A desk globe's ball turns on a leaning axle, held only at its lower end. This piece joins that axle to the stem. Datum: centre of the stem's top face, z up, x toward the axle's foot.

- Stem: socket 13.5 mm wide, 6 mm deep; an M6 rod comes up through it to z = 7 and pulls 1250 N
- Axle: enters at x 52.5, z 44.3, its top leaning 25° toward the stem. Foot 7.95 mm, 12 mm long, then a 118° conical shoulder and an M5 tail
- A nut with a 10 mm shank pulls the tail, seating 17 mm below the entry.
- Ball: radius 101.5 mm, centre x 7.5, z 140.8, on a 5 mm washer at the entry; keep 3 mm clear
- Load: 100 N down through the ball's centre
- Seen from both sides; should pass for old brass
- No tools with slanting slides
- 10,000 a year, cheaply

Ornament on both faces at 10,000 a year points to die-cast zinc, brass-plated and lacquered. The die parts in the middle plane, with 3° of draft.

The bar is an arc round the ball's centre, 15 mm off the ball, 10.5 mm deep and 6 mm thick. Near the axle the load has a lever of 42 mm and causes about 45 MPa. Each face has a panel sunk 0.8 mm inside a 1.5 mm border, with five studs.

A 15 mm boss ends 5 mm short of the ball. Its 8 mm socket has a conical floor like a drill's point, which seats the axle's shoulder, and a recess below takes the nut's shank. The neck is 13.3 mm, which leaves room for glue, and is tapped M6 to 16 mm, 3 mm past the rod's end.

The two holes stand 25° apart. Without a slanting slide the neck's core is a loose pin, drawn after each shot. Both holes are then drilled in a jig.

The part in OpenSCAD (millimetres):

```openscad
// Arm.

$fn = 96;
EPS = 0.01;

BALL_R = 101.5;
LEAN = 25;
BALL_OFFSET = 7.5;  // of the ball's centre from the stem's axis
M6 = 6;
M6_CORE = 5;
DRILL_POINT = 118;
THREAD_MOUTH = 0.2;
AXLE_D = 8;
SPACER_H = 5;
ARM_R_IN = 116.5;
ARM_R_OUT = 127;
ARM_T = 6;
ARM_SPAN = 34.5;
ARM_EDGE = 0.6;
BORDER = 1.5;
PANEL_DEPTH = 0.8;
PANEL_START = 5;
STUDS = 5;
STUD_FIRST = 7.5;
STUD_PITCH = 6;
STUD_D = 4.4;
STUD_H = 1.8;
DIE_DRAFT = 3;
PANEL_DRAFT = 15;
BLEND = 1;
BOSS_D = 15;
BOSS_BLEND = 6;
SOCKET_H = 12;  // for the axle's foot
TAIL_HOLE = 5.3;  // for its M5 tail
// under the boss, for the ring nut's shank
RECESS_D = 11.5;
RECESS_H = 3.5;
RECESS_CORNER = 0.4;
NECK_D = 13.3;
NECK_H = 14;
FLANGE_D = 16.5;
FLANGE_Z = 11.5;
FLANGE_H = 3.5;
// the neck's depth in the stem, and its M6 hole
NECK_SINK = 6;
NECK_TAP = 16;
NECK_DRILL = 18;
ARM_R = (ARM_R_IN + ARM_R_OUT) / 2;
BALL_RISE = NECK_H + sqrt(pow(ARM_R_OUT, 2) - pow(BALL_OFFSET, 2));
BOSS_TOP = -BALL_R - SPACER_H;
POINT_SLOPE = 1 / tan(DRILL_POINT / 2);

// facets
CORNER_STEPS = 5;  // in a quarter turn of a small corner
BAND_STEPS = 24;  // along the arm
TURNED_FN = 72;  // round the boss and the stem's end
STUD_FN = 28;

// where the neck leaves the stem, in the ball's frame: z along the axle
module at_neck() {
    rotate([0, LEAN, 0])
        translate([-BALL_OFFSET, 0, -BALL_RISE])
            children();
}

function unit(v) = v / norm(v);

// The arc that rounds corner c = [r, z, radius] between its neighbours a and b.
function corner_arc(a, c, b) =
    let (
        p = [c[0], c[1]],
        u = unit([a[0], a[1]] - p),
        v = unit([b[0], b[1]] - p),
        half = acos(u * v) / 2,
        centre = p + unit(u + v) * c[2] / sin(half),
        from = p + u * c[2] / tan(half) - centre,
        to = p + v * c[2] / tan(half) - centre,
        start = atan2(from[1], from[0]),
        turn = (atan2(to[1], to[0]) - start + 540) % 360 - 180,
        steps = max(2, round(abs(turn) / 90 * CORNER_STEPS))
    )
    [for (i = [0:steps])
        centre + c[2] * [cos(start + turn * i / steps), sin(start + turn * i / steps)]];

// A closed half section of [r, z] or [r, z, corner radius].
function outline(corners) =
    let (n = len(corners))
    [for (i = [0:n - 1])
        each (len(corners[i]) == 2
            ? [corners[i]]
            : corner_arc(corners[(i + n - 1) % n], corners[i], corners[(i + 1) % n]))];

// The room of a blind tapped hole, from z = 0 upward.
module tapped_hole(d, core, tap, drill) {
    rotate_extrude()
        polygon([
            [0, -EPS], [d / 2 + THREAD_MOUTH + EPS, -EPS], [d / 2, THREAD_MOUTH], [d / 2, tap],
            [core / 2, tap], [core / 2, drill], [0, drill + core / 2 * POINT_SLOPE]
        ]);
}

// The direction at angle a along the arm, from the axle.
function ray(a) = [-sin(a), -cos(a)];

// A corner of radius r round centre, between two directions.
function band_corner(centre, r, from, to) =
    [for (i = [0:CORNER_STEPS]) centre + r * ray(from + (to - from) * i / CORNER_STEPS)];

// The points between the ends of a long arc.
function band_arc(r, from, to) =
    [for (i = [1:BAND_STEPS - 1]) r * ray(from + (to - from) * i / BAND_STEPS)];

// The arm's side view, from the angle start on, made smaller by inset on its other sides.
// Its corners have the radius r round fixed centres, so that a smaller r draws its sides in.
function arm_band(inset, start, r) =
    let (
        end = ARM_SPAN - inset / ARM_R * 180 / PI,
        r_in = ARM_R_IN + inset + BLEND,
        r_out = ARM_R_OUT - inset - BLEND,
        a_in = asin(BLEND / r_in),
        a_out = asin(BLEND / r_out)
    )
    concat(
        band_arc(r_out + r, start + a_out, end - a_out),
        band_corner(r_out * ray(end - a_out), r, end - a_out, end + 90),
        band_corner(r_in * ray(end - a_in), r, end + 90, end - a_in + 180),
        band_arc(r_in - r, end - a_in, start + a_in),
        band_corner(r_in * ray(start + a_in), r, start + a_in + 180, start + 270),
        band_corner(r_out * ray(start + a_out), r, start + 270, start + a_out + 360)
    );

// The band as a solid; rim lists its [corner radius, z] from the bottom up.
module band_solid(inset, start, rim) {
    layers = [for (p = rim) [for (q = arm_band(inset, start, p[0])) [q[0], q[1], p[1]]]];
    n = len(layers[0]);
    m = len(layers);
    polyhedron(
        points = [for (layer = layers) each layer],
        faces = concat(
            [[for (i = [0:n - 1]) n - 1 - i]],
            [[for (i = [0:n - 1]) (m - 1) * n + i]],
            [for (k = [0:m - 2], i = [0:n - 1])
                let (j = (i + 1) % n, low = k * n, high = low + n)
                each [[low + j, high + j, high + i], [low + j, high + i, low + i]]]
        ),
        convexity = 4
    );
}

// The curved bar with its panels and studs.
module bar() {
    stud_r = (pow(STUD_D, 2) / 4 + pow(STUD_H, 2)) / (2 * STUD_H);
    stud_steps = STUD_FN / 4;
    top = ARM_T / 2;
    top_r = BLEND - top * tan(DIE_DRAFT);
    section = outline([[0, -top], [top_r, -top, ARM_EDGE], [BLEND, 0], [top_r, top, ARM_EDGE], [0, top]]);
    rim = [for (p = section) if (p[0] > 0) p];
    panel_rim = [
        [BLEND - PANEL_DEPTH * tan(PANEL_DRAFT), top - PANEL_DEPTH],
        [BLEND + EPS * tan(PANEL_DRAFT), top + EPS]
    ];

    rotate([90, 0, 0]) {
        difference() {
            band_solid(0, 0, rim);
            for (side = [0, 1])  // sunk panel
                mirror([0, 0, side])
                    band_solid(BORDER, PANEL_START, panel_rim);
        }
        for (side = [0, 1], i = [0:STUDS - 1])
            mirror([0, 0, side])
                rotate(-90 - STUD_FIRST - i * STUD_PITCH)
                    translate([ARM_R, 0, top - PANEL_DEPTH + STUD_H - stud_r])
                        rotate_extrude($fn = STUD_FN)
                            polygon([
                                [0, 0],
                                for (k = [0:stud_steps])
                                    stud_r * [cos(90 * k / stud_steps), sin(90 * k / stud_steps)]
                            ]);
    }
}

// The bar flows into the boss.
module web() {
    web_r = BOSS_D / 2 - ARM_EDGE / 2;
    web_t = ARM_T - ARM_EDGE;
    web_l = ARM_R_IN * sin(PANEL_START);
    web_h = ARM_R_OUT - ARM_R_IN - 2 * BLEND + ARM_EDGE / 2;

    translate([0, 0, BLEND - ARM_R_OUT])
        linear_extrude(web_h)
            offset(r = -BOSS_BLEND) offset(delta = BOSS_BLEND) {
                circle(web_r);
                translate([-web_l, -web_t / 2]) square([web_l, web_t]);
            }
}

// The arm without its holes and recess, round the ball's centre.
module make_arm_blank() {
    neck = NECK_D / 2;
    flange = FLANGE_D / 2;

    bar();

    // boss for the axle
    rotate_extrude($fn = TURNED_FN)
        polygon(outline([
            [0, -ARM_R_OUT], [BOSS_D / 2, -ARM_R_OUT, BLEND],
            [BOSS_D / 2, BOSS_TOP, BLEND], [0, BOSS_TOP]
        ]));

    web();

    // neck and flange
    at_neck()
        rotate_extrude($fn = TURNED_FN)
            polygon(outline([
                [0, -NECK_SINK], [neck, -NECK_SINK, ARM_EDGE],
                [neck, FLANGE_Z - flange + neck, BLEND],
                [flange, FLANGE_Z, BLEND], [flange, FLANGE_Z + FLANGE_H, BLEND],
                [0, NECK_H + BORDER]
            ]));
}

// The room for the ring nut's shank, from z = 0 upward.
module recess() {
    slope = tan(DIE_DRAFT);
    rotate_extrude()
        polygon(outline([
            [0, -EPS], [RECESS_D / 2 + EPS * slope, -EPS],
            [RECESS_D / 2 - RECESS_H * slope, RECESS_H, RECESS_CORNER], [0, RECESS_H]
        ]));
}

// socket, seat and hole for the axle
module socket() {
    r = AXLE_D / 2;
    hole = TAIL_HOLE / 2;
    seat = BOSS_TOP - SOCKET_H;
    rotate_extrude()
        polygon([
            [0, -ARM_R_OUT - EPS], [hole, -ARM_R_OUT - EPS],
            [hole, seat - (r - hole) * POINT_SLOPE], [r, seat],
            [r, BOSS_TOP + EPS], [0, BOSS_TOP + EPS]
        ]);
}

difference() {
    make_arm_blank();
    socket();
    at_neck()
        translate([0, 0, -NECK_SINK])
            tapped_hole(M6, M6_CORE, NECK_TAP, NECK_DRILL);
    translate([0, 0, -ARM_R_OUT]) recess();
}
```
